The head of a small robot closes over an ultrasonic ranger whose two cans look out as eyes. This is its top half; 3,000 a year are needed.

Datum: the neck axis at eye level, y backward, z up, mm.

- Lower shell: meets at z 0 on an outline x ±31.8, y −27 to 18. A lip 0.8 thick and 1.5 high rises from it, set in 0.9, and is absent at the eyes.
- Two 2.3 × 8 screws come up at (±11, −8.5), heads seated at z −4. The lower shell's tubes end at z −2.
- Ranger: board 45 × 20 × 1.6, centred on x 0, z 0, front face at y −19.5. Cans 16 across, at x ±13, pass forward through the front wall, half above z 0. The board must not rattle.
- The head turns ±90° with a light servo, so it should weigh little.
- Pupils open and close it with a screwdriver.

The split at eye level decides the shape. Each eye opening is half in this shell, so it draws straight up and needs no slide. The half-rounds are 16.8 mm across, 0.4 mm clear of the cans.

It is ABS, injection moulded, with 1.7 mm walls to keep the head light. The crown reaches z 18.7. A rebate 1.6 mm high takes the lower shell's lip.

Two bosses, 4.6 mm across at the end, hang from the crown and run 2 mm past the seam to meet the lower shell's tubes. The screws use 2 mm of their length in the tube floor and bite 6 mm here.

Inside, two ribs with slots 1.8 mm wide take the upper corners of the ranger's board, with 0.1 mm of play on each face. Closing the head thus traps the ranger without screws of its own. But plain slots would leave the board 0.2 mm loose in all, and it could rattle. So a bead on each slot's rear face rises from nothing near the mouth to 0.4 mm at the slot's end: it leaves 1.4 mm there for the 1.6 mm board, which crushes it and sits tight. The lower shell's slots leave the lower corners the same 0.2 mm, and its designer is asked for the same beads. Front and back lean 1° for draft.

CAD program (CadQuery, mm):

```python
"""Upper head shell."""

import math
import cadquery as cq

SEAT_PLAY, RIB = 0.1, 1.2
MEDIUM, PILOT = 2.3, 1.9
INSIDE_RADIUS, ROOT_RADIUS = 0.8, 0.6  # between two walls, and where a ring, tube or boss stands on one
WALL = 1.7
LIP, LIP_HEIGHT, LIP_PLAY = 0.8, 1.5, 0.1
EYE_PITCH = 26
EYE_HOLE = 16.8
CAN_LENGTH = 12
CAN_PROUD = 4.5
HEAD_FRONT, HEAD_BACK, HEAD_EDGE, HEAD_DRAFT = -27, 18, 2.2, 1
HEAD_CROWN = 18.7
HEAD_WIDE, HEAD_TEMPLE, HEAD_BROW = 31.8, (27.4, 11), (26.8, 14.9)
HEAD_SCREWS = (-11, -8.5), (11, -8.5)
RANGER_SIZE = (45, 20)
RANGER_THICK = 1.6
RANGER_BEAD = 0.4  # leaves 1.4 for the board, which crushes it
RANGER_FRONT = HEAD_FRONT - CAN_PROUD + CAN_LENGTH


def slope(degrees):
    return math.tan(math.radians(degrees))


def rod(tip, root, d, draft=0):
    """A round boss or core pin, d across at its tip and growing toward its root."""
    tip = cq.Vector(*tip)
    run = cq.Vector(*root) - tip
    if not draft:
        return cq.Solid.makeCylinder(d / 2, run.Length, tip, run)
    return cq.Solid.makeCone(d / 2, d / 2 + run.Length * slope(draft), run.Length, tip, run)


def rib(xs, ys, zs, draft):
    """A rib or core blade. zs is (tip, root); the other pairs hold at the tip."""
    tip, root = zs
    grow = 2 * abs(root - tip) * slope(draft)
    width, depth = abs(xs[1] - xs[0]), abs(ys[1] - ys[0])
    return (
        cq.Workplane("XY", origin=(sum(xs) / 2, sum(ys) / 2, tip))
        .rect(width, depth)
        .workplane(offset=root - tip)
        .rect(width + grow, depth + grow)
        .loft(ruled=True)
    )


def head_plan(inset, height):
    """The front and back of the head, drafted away from the seam."""
    shrink = inset + height * slope(HEAD_DRAFT)
    return rib((-40, 40), (HEAD_FRONT + shrink, HEAD_BACK - shrink), (height, 0), HEAD_DRAFT)


def head_form(inset):
    """The upper half of the head."""
    wide, edge = (HEAD_WIDE, 0), max(HEAD_EDGE, inset + INSIDE_RADIUS)
    other = lambda p: (-p[0], p[1])

    # the cheek's arc leaves the seam 3 degrees off vertical
    dx, dz = HEAD_WIDE - HEAD_TEMPLE[0], HEAD_TEMPLE[1]
    bulge = math.tan((math.atan2(dx, dz) - math.radians(3)) / 2) / 2
    cheek = (HEAD_WIDE - dx / 2 + dz * bulge, dz / 2 + dx * bulge)

    face = (
        cq.Workplane("XZ", origin=(0, 40, 0))
        .moveTo(-HEAD_WIDE, -5)
        .lineTo(HEAD_WIDE, -5)
        .lineTo(*wide)
        .threePointArc(cheek, HEAD_TEMPLE)
        .lineTo(*HEAD_BROW)
        .threePointArc((0, HEAD_CROWN), other(HEAD_BROW))
        .lineTo(*other(HEAD_TEMPLE))
        .threePointArc(other(cheek), other(wide))
        .close()
        .val()
    )
    for z, radius in ((HEAD_BROW[1], edge + 0.1), (HEAD_TEMPLE[1], 2)):
        face = face.fillet2D(radius, [v for v in face.Vertices() if abs(v.Z - z) < 1e-3])
    if inset:
        face = face.offset2D(-inset)[0]

    return (
        cq.Workplane("XZ")
        .add(face)
        .toPending()
        .extrude(80)
        .intersect(head_plan(inset, 25))
        .faces("<Y or >Y")
        .edges("not <Z")
        .fillet(edge - inset)
    )


def head_rim(inset, height):
    """The seam's outline set in by inset, for the lip's rebate."""
    outline = (
        cq.Sketch()
        .rect(2 * (HEAD_WIDE - inset), HEAD_BACK - HEAD_FRONT - 2 * inset)
        .vertices()
        .fillet(HEAD_EDGE - inset)
    )
    return (
        cq.Workplane("XY", origin=(0, (HEAD_FRONT + HEAD_BACK) / 2, 0))
        .placeSketch(outline)
        .extrude(height, taper=3)
    )


def eye_holes():
    return [rod((side * EYE_PITCH / 2, HEAD_FRONT - 2, 0), (side * EYE_PITCH / 2, HEAD_FRONT + WALL + 1, 0), EYE_HOLE) for side in (1, -1)]


def ranger_ribs():
    """Two slotted ribs that take the corners of the ranger's board"""
    length, height = RANGER_SIZE
    slot = rib((-30, 30), (RANGER_FRONT - SEAT_PLAY, RANGER_FRONT + RANGER_THICK + SEAT_PLAY), (height / 2 + SEAT_PLAY, 0), 1)
    return [rib((side * (length / 2 - 2), side * (length / 2 - 2 + RIB)), (RANGER_FRONT - 2.5, RANGER_FRONT + RANGER_THICK + 2.5), (6, 20), 1).cut(slot)
            for side in (1, -1)]


def ranger_beads():
    """A bead on the rear face of each rib's slot. It leans out of the face, from nothing near the mouth to its full height at the slot's end"""
    rear, end = RANGER_FRONT + RANGER_THICK + SEAT_PLAY, RANGER_SIZE[1] / 2 + SEAT_PLAY
    middle = RANGER_SIZE[0] / 2 - 2 + RIB / 2
    return [rod((side * middle, rear + RANGER_BEAD + 0.1, end - 3.6), (side * middle, rear - 0.05, end + 0.4), 2 * RANGER_BEAD) for side in (1, -1)]


HEAD_JOIN_Z = -2

room = head_form(WALL)
rim = head_rim(WALL - LIP - LIP_PLAY, LIP_HEIGHT + LIP_PLAY)
for x, y in HEAD_SCREWS:
    boss = rod((x, y, HEAD_JOIN_Z), (x, y, HEAD_CROWN), 2 * MEDIUM, 0.6)
    room = room.cut(boss)
    rim = rim.cut(boss)

# the bosses' roots, on the ceiling
room = room.edges(cq.selectors.BoxSelector((-15, -12, 12), (15, -5, 18))).fillet(ROOT_RADIUS)
for fitting in ranger_ribs() + ranger_beads():
    room = room.cut(fitting)

shell = head_form(0).cut(room).cut(rim)
for hole in eye_holes():
    shell = shell.cut(hole)
for x, y in HEAD_SCREWS:  # the bosses' ends reach past the seam
    shell = shell.union(rod((x, y, HEAD_JOIN_Z), (x, y, 0), 2 * MEDIUM, 0.6))
    shell = shell.cut(rod((x, y, HEAD_CROWN - WALL - 2), (x, y, HEAD_JOIN_Z), PILOT - 0.25, 0.5))

result = shell
```
